A rover leg hangs on parallel bars, and this is the bar. Its two pivots are 117 mm apart. At each pivot the end of a 5.96 mm shaft stands 2.6 mm out of a bush flange 12 mm across. The shaft's end has an M3 thread 7.5 deep, and we use flanged M3 x 10 screws at 1.1 N m.

The flange must stay free to turn against the bar. Two bars and two shafts form a frame that has to resist leaning along the rover, where the wheel pushes with up to 30 N, shared by four bars. Along its length a bar carries up to 350 N. The next bar, parallel to this one, comes as near as 24.6 mm, centre to centre.

Gravel and dust. Quantity: 48 a year.

With plain pinned ends, a frame of two bars and two shafts would fold sideways. Each end therefore has a flat-bottomed recess, 6 mm across and 2.5 deep, which centres the shaft, and the screw clamps the bar square on the shaft's end. The recess is 0.1 mm shallower than the shaft stands out, so the bush flange stays free.

The bar is 6 mm 6061 plate, which leaves 3.5 mm under the screw's head and 6.5 mm of screw in the shaft. The clamp of about 1.1 / (0.2 x 0.003) = 1,800 N presses on the shaft's end face with some 113 MPa, below the alloy's yield. At 12 mm wide the weakest section is about 46 mm², so 350 N is only 8 MPa.

The outline is laser-cut. Both pivots are then machined in one set-up, because unequal bars would bind.

CAD program (CadQuery, mm):

```python
"""Link."""

import cadquery as cq

LINK_L = 117
LINK_W = 12
LINK_T = 6
LINK_PILOT, LINK_HOLE = 2.5, 3.2  # depth of the recess that centres a pivot shaft, and the hole for its M3 screw
PIVOT_D = 6

link = (
    cq.Workplane("XY", origin=(LINK_L / 2, 0, 0))
    .slot2D(LINK_L + LINK_W, LINK_W)
    .extrude(LINK_T)
    .faces(">Z")
    .workplane()
    .rarray(LINK_L, 1, 2, 1)
    .cboreHole(LINK_HOLE, PIVOT_D, LINK_PILOT)
)
link = link.faces(">Z").edges("%CIRCLE").edges(cq.selectors.RadiusNthSelector(0)).chamfer(0.3)

result = link
```
